Each shoulder drive of our palletizing robot sits in a grease-filled bore, and this part closes that bore and carries the servo motor. Datum is the machined outer face of the cast cheek. Its bore is 356 mm, with eight M10 threads round it on a 390 mm circle. The reducer's 250 mm carrier turns inside and ends 5 mm below the face.

The motor's face must stand 45 mm outside the datum, square and central to the bore. The motor has a 114.3 mm spigot and four M12 screws on a 200 mm circle. A gear sleeve of 55 mm on its shaft passes through to the reducer. The motor weighs 42 kg, with its centre about 230 mm from the datum, and gives 119 N m at peak. Grease must be filled and vented from outside through two M12 × 1.5 plugs. Brick dust all round. 600 a year.

The motor hangs 42 kg × 9.81 × 0.23 m = 95 N m on this cover, so stiffness and a true axis count more than strength. Ductile iron, sand-cast, gives the domed shape with little machining: spigot, groove and motor seat are milled, the holes drilled in a jig.

A 6 mm deep spigot of 355.96 mm centres the plate in the bore. The 412 mm flange is 18 mm thick at its eight screws, and its edge has draft. From there the wall rises as a cone to the motor's face. Inside it is hollowed to 15 mm above the datum, which leaves 20 mm over the turning carrier.

The middle is 30 mm thick. The M12 threads are 19 mm deep and their drill stops at 24 mm, so they stay blind and cannot leak. The two plug threads go through, on a 220 mm circle. A 3.5 mm O-ring lies in the flange's face, between bore and screw holes.

CAD program (FreeCAD, mm):

```python
"""Motor plate."""

import math

import FreeCAD as App
import Part
from FreeCAD import Vector

COARSE = {3: 0.5, 4: 0.7, 5: 0.8, 6: 1, 8: 1.25, 10: 1.5, 12: 1.75, 16: 2, 20: 2.5, 24: 3}


def polar(r, angle):
    return r * math.cos(math.radians(angle)), r * math.sin(math.radians(angle))


def ring(pcd, count, start=0):
    return [polar(pcd / 2, start + 360 * k / count) for k in range(count)]


DRAFT, LEAD_IN = 1.5, 1
PLAY = 0.04
SLOPE = math.tan(math.radians(DRAFT))
PLATE_RING = (362, 3.5)
GROOVES = {2.5: (3.4, 1.9), 3.5: (4.8, 2.7)}  # width and depth for each cord: 23% squeeze
MAIN_MOTOR = {"pilot": 114.3, "pcd": 200}
CHEEK_BORE = 356
COVER_D, COVER_RIM, COVER_HIGH, COVER_NOSE, COVER_SPIGOT = 412, 18, 45, 264, 6
COVER_HOLES = ring(390, 8, 22.5)
COVER_PILOT_DEPTH = 30
COVER_TAPS = ring(MAIN_MOTOR["pcd"], 4, 45)
COVER_PLUGS = ring(220, 2, 90)
PLATE_GROOVE = GROOVES[PLATE_RING[1]]


def pilot_of(d, depth):
    """Diameter and full depth of the drill that goes before a tap."""
    return round(d - COARSE[d], 1), depth + 3 * COARSE[d]


def drill(spots, top, d, depth):
    """Cylinders that go down from the height top."""
    return [Part.makeCylinder(d / 2, depth, Vector(x, y, top - depth)) for x, y in spots]


def outline(points):
    """A face in the XZ plane through corners (u, v) or (u, v, radius)."""
    corners = [Vector(p[0], 0, p[1]) for p in points]
    edges = []
    start = last = corners[0]
    for i in range(1, len(points)):
        corner = corners[i]
        if len(points[i]) > 2:
            radius = points[i][2]
            back = (corners[i - 1] - corner).normalize()
            ahead = (corners[(i + 1) % len(corners)] - corner).normalize()
            half = back.getAngle(ahead) / 2
            reach = radius / math.tan(half)
            middle = (back + ahead).normalize() * (radius / math.sin(half) - radius)
            a, b = corner + back * reach, corner + ahead * reach
            edges.append(Part.LineSegment(last, a).toShape())
            edges.append(Part.Arc(a, corner + middle, b).toShape())
            last = b
        else:
            edges.append(Part.LineSegment(last, corner).toShape())
            last = corner
    edges.append(Part.LineSegment(last, start).toShape())
    return Part.Face(Part.Wire(edges))


COVER_CEILING, COVER_PLUG_R = COVER_HIGH - COVER_PILOT_DEPTH, (CHEEK_BORE - PLAY) / 2
COVER_INSIDE = [(125, COVER_CEILING, 20), (165, -COVER_SPIGOT)]
COVER_OUTSIDE = [(182, COVER_RIM), (178, COVER_RIM - 2), (172, COVER_RIM - 2, 4), (COVER_NOSE / 2 + 12, COVER_HIGH - 6, 20), (COVER_NOSE / 2, COVER_HIGH)]
COVER_PROFILE = [(0, COVER_CEILING), *COVER_INSIDE, (COVER_PLUG_R - LEAD_IN, -COVER_SPIGOT), (COVER_PLUG_R, LEAD_IN - COVER_SPIGOT), (COVER_PLUG_R, 0),
                 (COVER_D / 2 - SLOPE * COVER_RIM, 0), (COVER_D / 2, COVER_RIM), *COVER_OUTSIDE, (0, COVER_HIGH)]


def make_motor_plate():
    cover = outline(COVER_PROFILE).revolve(Vector(0, 0, 0), Vector(0, 0, 1), 360)

    width, depth = PLATE_GROOVE
    groove = Part.makeCylinder(PLATE_RING[0] / 2 + width, depth).cut(Part.makeCylinder(PLATE_RING[0] / 2, depth))
    cover = cover.cut(groove)

    pilot_r = MAIN_MOTOR["pilot"] / 2
    cover = cover.cut(Part.makeCylinder(pilot_r, COVER_PILOT_DEPTH, Vector(0, 0, COVER_CEILING)))
    cover = cover.cut(Part.makeCone(pilot_r, pilot_r + LEAD_IN, LEAD_IN, Vector(0, 0, COVER_HIGH - LEAD_IN)))

    cutters = drill(COVER_HOLES, COVER_RIM, 11, COVER_RIM)
    cutters += drill(COVER_PLUGS, COVER_HIGH, 12, COVER_PILOT_DEPTH)
    cutters += drill(COVER_TAPS, COVER_HIGH, *pilot_of(12, 19))
    cover = cover.cut(cutters)
    cover = cover.cut(drill(COVER_TAPS, COVER_HIGH, 12, 19))
    return cover.removeSplitter()


result = make_motor_plate()
Part.show(result)
```
